Each of two belt drums in a pancake machine is closed, carried and driven at one end by this part, so 2,000 are needed a year. From the end of the drum tube outward: the tube is 60 mm outside with a 58.5 mm seat 11 mm deep and a driving notch 2.6 mm wide and 4.8 mm deep, the fixed axle is 8 mm, a 24-tooth, module 1 pinion lies 40 mm from the axis with full teeth from 19.25 to 26.25 mm, a 16-tooth pinion that drives a peeling roller lies 36 mm from the axis, from 19.75 to 26.75 mm, and the frame begins at 27 mm. The part slides endways into mesh when the cassette is pushed home, guides the edge of a 0.25 mm belt, runs without oil near plates at 220 °C, and must pass 6 N m if the drum jams.

Teeth, belt guide, hub and spigot in one piece call for moulding. PPS with 40 % glass takes the heat and runs dry on the axle.

A 40 mm centre distance and 24 teeth leave 56 teeth for this gear. Their ends are pointed, so they find the pinion's gaps endways. The gear ends 26 mm out, and the hub 0.5 mm farther.

At 6 N m the tooth force is 6 / 0.028 = 214 N. Full teeth overlap by 5.25 mm, so the root sees about 214 / (5.25 × 0.42) = 97 MPa. That sum allows for no notch, and from sharp tooth roots this brittle plastic cracks. The roots therefore have a radius of 0.25 mm. It ends about 26.95 mm from the axis, clear of the pinions' tips at 27 mm. The peak is about 1.6 × 97 = 155 MPa. That is acceptable cold, but must be tested hot.

The 62 mm disc stands 0.75 mm above the belt. The spigot is turned after moulding to 58.58 mm, a 0.08 mm press fit. A 2.5 mm steel pin in it lies in the tube's notch, so torque does not depend on the fit. Recesses on both sides keep the walls at about 2 to 3 mm.

The model, in build123d:

```python
"""Geared flange. z = 0 is the disc's outer face; the drum tube ends at z = 3.5, and outward is -z.
The drafted teeth have their true size at z = -14.25, just before they meet the pinions' full teeth, and end in points."""

from math import acos, atan2, cos, degrees, hypot, pi, radians, sin, tan
from build123d import *

TF = 1.5
MID = 166
DRUM_D = 60
DRUM_L = 234
DRUM_SEAT = 58.5
SEAT_L = 10
FLANGE_D, FLANGE_T, FLANGE_BORE, FLANGE_PRESS = 62, 3.5, 8.2, 0.08
DRUM_PIN_D, DRUM_PIN_L, DRUM_PIN_Z, PIN_PRESS = 2.5, 6, 3, 0.03
GEAR_EAR_Y = 311.5
DRUM_TEETH = 56
BACKLASH = 0.12
GEAR_Y = 299.25
POINT_L = 1.5
GEAR_DRAFT = 0.01
ROOT_R = 0.25  # keeps the brittle teeth from cracking at their roots


def side(x):
    """Sketch in y and z; a positive extrusion goes right."""
    return Plane.YZ.offset(x)


def polar(r, angle):
    return r * cos(radians(angle)), r * sin(radians(angle))


def toward(p, q, distance):
    k = distance / hypot(q[0] - p[0], q[1] - p[1])
    return p[0] + k * (q[0] - p[0]), p[1] + k * (q[1] - p[1])


def turn_at(a, p, b):
    """The angle by which a path turns left at p."""
    u, v = (p[0] - a[0], p[1] - a[1]), (b[0] - p[0], b[1] - p[1])
    return atan2(u[0] * v[1] - u[1] * v[0], u[0] * v[0] + u[1] * v[1])


def outline(points, mode=Mode.ADD):
    """A polygon; a third number rounds that corner."""
    corners, edges = [], []
    for k, p in enumerate(points):
        a, b, r = points[k - 1], points[(k + 1) % len(points)], p[2] if len(p) > 2 else 0
        half = abs(turn_at(a, p, b)) / 2
        start, end = toward(p, a, r * tan(half)), toward(p, b, r * tan(half))
        corners.append((start, end))
        if r:
            chord = ((start[0] + end[0]) / 2, (start[1] + end[1]) / 2)
            edges.append(Edge.make_three_point_arc(start, toward(p, chord, r / cos(half) - r), end))
    edges += [Edge.make_line(a[1], b[0]) for a, b in zip(corners, corners[1:] + corners[:1])]
    add(Face(Wire(edges)), mode=mode)


def discs(points, d, mode=Mode.ADD):
    add([Face(Wire.make_circle(d / 2, Plane((*p, 0)))) for p in points], mode=mode)


def turned(profile, mode=Mode.ADD):
    """Revolves (radius, z) about z."""
    with BuildSketch(Plane.XZ) as section:
        outline(profile)
    revolve(section.sketch, Axis.Z, mode=mode)


def pegs(plane, points, d, depth, mode=Mode.ADD):
    with BuildSketch(plane) as plan:
        discs(points, d)
    extrude(plan.sketch, depth, mode=mode)


def bores(plane, points, d, depth):
    pegs(plane, points, d, depth, Mode.SUBTRACT)


def gear_wire(teeth, backlash=BACKLASH, shrink=0.0, addendum=1.0):
    """Involute teeth of module 1 and 20 degrees, the first one on x; their rounded roots lie outside the base circle."""
    pitch = teeth / 2
    base, root, tip = pitch * cos(radians(20)), pitch - 1.25 - shrink, pitch + addendum - shrink
    involute = lambda r: tan(acos(min(base / r, 1))) - acos(min(base / r, 1))
    half = lambda r: degrees((pi / 2 - backlash) / teeth + involute(pitch) - involute(r))
    # The root's radius leaves the gap's floor at this angle from the tooth's middle, and meets the flank at the foot.
    floor = half(root + ROOT_R) + degrees(ROOT_R / base)
    foot, edges = hypot(base, ((root + ROOT_R) ** 2 - base ** 2) ** 0.5 - ROOT_R), []
    for k in range(teeth):
        a, b = 360 * k / teeth, 360 * (k + 1) / teeth
        for s in (-1, 1):
            edges.append(Edge.make_three_point_arc(*(polar(r, a + s * half(r)) for r in (foot, (foot + tip) / 2, tip))))
            low, high = polar(root, a + s * floor), polar(foot, a + s * half(foot))
            chord = ((low[0] + high[0]) / 2, (low[1] + high[1]) / 2)
            edges.append(Edge.make_three_point_arc(low, toward(polar(root + ROOT_R, a + s * floor), chord, ROOT_R), high))
        edges.append(Edge.make_line(polar(tip, a - half(tip)), polar(tip, a + half(tip))))
        edges.append(Edge.make_line(polar(root, a + floor), polar(root, b - floor)))
    return Wire(edges)


def flange_body(stock=0.0):
    """Disc, hub and spigot; z = 0 is the outer face. As moulded, the spigot has drafted stock."""
    bore, seat, top = FLANGE_BORE / 2, (DRUM_SEAT + FLANGE_PRESS) / 2, FLANGE_T + SEAT_L
    spigot = [(seat + 2 * stock, FLANGE_T), (seat + stock, top)] if stock else [(seat, FLANGE_T), (seat, top - 0.6), (seat - 0.6, top)]
    turned([(bore, -0.4), (6.5, -0.4), (6.9, 0), (FLANGE_D / 2, 0), (FLANGE_D / 2 - 0.05, FLANGE_T), *spigot,
            (seat - 2.3, top), (seat - 2.5, FLANGE_T - 0.5, 1), (6.8, FLANGE_T - 0.5, 1), (6.6, top), (bore + 0.15, top)])


DRUM_GEAR_L = GEAR_EAR_Y - TF - 1 - (MID + DRUM_L / 2 + FLANGE_T)
stock = 0.0

bore, end = FLANGE_BORE / 2, -DRUM_GEAR_L
mesh = MID + DRUM_L / 2 + FLANGE_T - GEAR_Y - POINT_L

def teeth(z, thinner=0.0, addendum=1.0):
    draft = GEAR_DRAFT * (mesh - z)
    return Pos(0, 0, z) * gear_wire(DRUM_TEETH, BACKLASH / 2 + 2 * draft + thinner, draft, addendum)

with BuildPart() as part:
    add(Solid.make_loft([teeth(0), teeth(end + POINT_L), teeth(end, 1, 0.3)], ruled=True))
    turned([(0, 0), (24.2, 0), (24.6, end), (0, end)], Mode.SUBTRACT)
    flange_body(stock)
    turned([(bore, -0.4), (6.9, -0.4), (6.9, 0), (7.0, 0), (6.6, end - 0.5), (bore + 0.25, end - 0.5)])
    if not stock:
        bores(side(DRUM_D / 2), [(0, FLANGE_T + DRUM_PIN_Z)], DRUM_PIN_D - PIN_PRESS, -DRUM_PIN_L)

result = part.part
```
